A soft air bellows runs along each digit of a rehabilitation glove and must stay close to the cloth as it bends. This part holds it down at every step.

- Datum: the cloth's upper face, under the bellows' axis.
- The bellows' neck is soft, 12 mm across, with its axis 13 mm up. It is plain for 3.8 mm each way along the digit, between folds 19 mm across.
- The bellows comes as one closed string with wide ends. It is fitted from the little finger's side.
- The next digit's row may be only 20 mm away.
- Below lie 2 mm of cloth, squeezed to 1.4, and a 1.2 mm plate. Both have 3 mm holes, 3.3 mm each side of the datum. The plate's are countersunk to 4.2 mm on the skin side.
- At full curl the bellows turns 46° at the clip under 20 N of thrust.
- Make 16,200 a year.

The thrust turns through 46° at the clip, so the neck lifts with 2 x 20 x sin 23° = 16 N. A closed ring would hold that best, but the bellows' wide ends can't pass through it. I use a hook, open toward the little finger. Its mouth is 9.4 mm high, so the soft neck flattens by 2.6 mm going in and then sits round in a 12.2 mm bore.

The hook's arm is 2.15 mm thick and 7.5 mm wide. At the height of the axis, 16 N on a 7.2 mm lever gives about 21 MPa with the direct pull. Acetal bears that in repeated use and moulds cheaply in these numbers.

The foot is 19 mm wide, as wide as the folds, and leaves 1 mm to the next row. Pockets from both faces leave a 1.6 mm middle web and walls of 1.4 to 1.6 mm, so the foot cools evenly.

Two 2.8 mm studs pass through cloth and plate. They are heat-staked into the countersinks, so nothing stands proud toward the skin.

CAD program (build123d, mm):

```python
"""Clip, drawn as staked on the glove. It is moulded with straight studs, 3 mm long: staked = False."""

import math
from build123d import *

CLIP_W, END_CLIP_W = 7.5, 6.5
AXIS_H = 13                     # bellows axis above the cloth
NECK_D = 12
BAND_D, END_BAND_D, HOOK_END = 16.5, 15.5, 50
STEP_W, STEP_DEPTH = 1.3, 0.2                       # the step round an end clip's front edge
FOOT_W, FOOT_H, CLIP_WALL, CLIP_WEB = 19, 7.5, 1.6, 1.6
STUD_D = 2.8
STUD_X = 3.3
HEAD_D, HEAD_H = 4.2, 0.7                   # staked head, flush with its plate
PLATE_T = 1.2
TOE_W, TOE_L, TOE_H, TOE_TIP_H, TOE_STUD = 9, 11.5, 3, 1.8, 8.5
TOE_R = 2                                             # between the toe and the clip's web
END_PLATE_T = 1.6
STUDS = [(-STUD_X, 0), (STUD_X, 0)]
END_STUDS = [*STUDS, (0, -TOE_STUD)]
CLIP_BORE = NECK_D + 0.2
DRAFT = 0.6
TAPER = math.tan(math.radians(DRAFT))
CLOTH_T = 2
SQUEEZE = 0.6                                   # what staking takes out of the cloth's foam
PLATE_DEPTH = CLOTH_T - SQUEEZE


def sector(radius, middle, sweep):
    with BuildSketch() as sketch:
        with BuildLine():
            arc = CenterArc((0, 0), radius, middle - sweep / 2, sweep)
            Polyline(arc @ 1, (0, 0), arc @ 0)
        make_face()
    return sketch.sketch


def polar(radius, degrees):
    """A point of a clip's profile, so many degrees from the crown toward the little finger."""
    return Vector(0, AXIS_H) + Vector(0, radius).rotate(Axis.Z, degrees)


def flank(radius):
    """How far from the crown a band runs out into the straight side of its foot."""
    return math.degrees(math.atan2(AXIS_H, FOOT_W / 2) - math.acos(radius / math.hypot(AXIS_H, FOOT_W / 2))) + 90


def upright(sketch, ahead=0):
    """A profile stood across the digit, facing its tip."""
    face = sketch.face()
    return Plane.XZ.offset(ahead) * (face if face.normal_at().Z > 0 else -face)


def studs(places, plate_t, staked):
    length, head = PLATE_DEPTH + plate_t, HEAD_H * (HEAD_D ** 2 + HEAD_D * STUD_D + STUD_D ** 2) / (3 * STUD_D ** 2)
    with BuildPart() as pins:
        with Locations(*((x, y, 0.5) for x, y in places)):
            Cylinder(STUD_D / 2, 0.5 + length + (0 if staked else head - HEAD_H), align=(Align.CENTER, Align.CENTER, Align.MAX))
        if staked:
            with Locations(*((x, y, -length) for x, y in places)):
                Cone(HEAD_D / 2, STUD_D / 2, HEAD_H, align=(Align.CENTER, Align.CENTER, Align.MIN))
    return pins.part


end = False
staked = True

width, band = (END_CLIP_W, END_BAND_D) if end else (CLIP_W, BAND_D)
r, foot, bore, side = band / 2, FOOT_W / 2, CLIP_BORE, flank(band / 2)
with BuildSketch() as profile:
    with BuildLine():
        Polyline(polar(r, -side), (foot, 0), (-foot, 0), (-foot, FOOT_H), (0, FOOT_H), (0, AXIS_H), polar(r, HOOK_END))
        ThreePointArc(polar(r, HOOK_END), polar(r, 0), polar(r, -side))
    make_face()
    with Locations((0, AXIS_H)):
        Circle(bore / 2, mode=Mode.SUBTRACT)
    fillet([v for v in profile.vertices() if abs(v.X) > foot - 0.01], 0.6)
with BuildSketch() as core:
    inner, roof = foot - CLIP_WALL, FOOT_H - CLIP_WALL
    Polygon((-inner, CLIP_WALL), (inner, CLIP_WALL), (r - CLIP_WALL, AXIS_H), (0, AXIS_H), (0, roof), (-inner, roof), align=None)
    with Locations((0, AXIS_H)):
        Circle(bore / 2 + CLIP_WALL, mode=Mode.SUBTRACT)
    fillet(core.vertices(), 0.4)
crown = sector(band, 90 + (HOOK_END + 5 - side) / 2, HOOK_END + 5 + side)
pins = studs(END_STUDS, END_PLATE_T, staked) if end else studs(STUDS, PLATE_T, staked)
with BuildPart() as clip:
    extrude(upright(profile), width / 2, taper=DRAFT)
    extrude(-upright(core, width / 2), (width - CLIP_WEB) / 2, taper=1, mode=Mode.SUBTRACT)
    mirror(about=Plane.XZ)
    if end:
        with BuildSketch(Plane.XZ.offset(width / 2)), Locations((0, AXIS_H)):
            add(crown)
            Circle(r - STEP_DEPTH, mode=Mode.SUBTRACT)
        extrude(amount=-STEP_W, mode=Mode.SUBTRACT)
        for ahead, toe_w, toe_h in ((0, TOE_W, TOE_H), (TOE_L, TOE_W - 2, TOE_TIP_H)):
            with BuildSketch(Plane.XZ.offset(ahead)), Locations((0, ahead * TAPER)):
                Rectangle(toe_w, toe_h, align=(Align.CENTER, Align.MIN))
        loft()
        fillet([e for e in clip.edges(Select.NEW) if abs(e.center().Y + CLIP_WEB / 2) < 0.01], TOE_R)
    add(pins)

result = clip.part
```
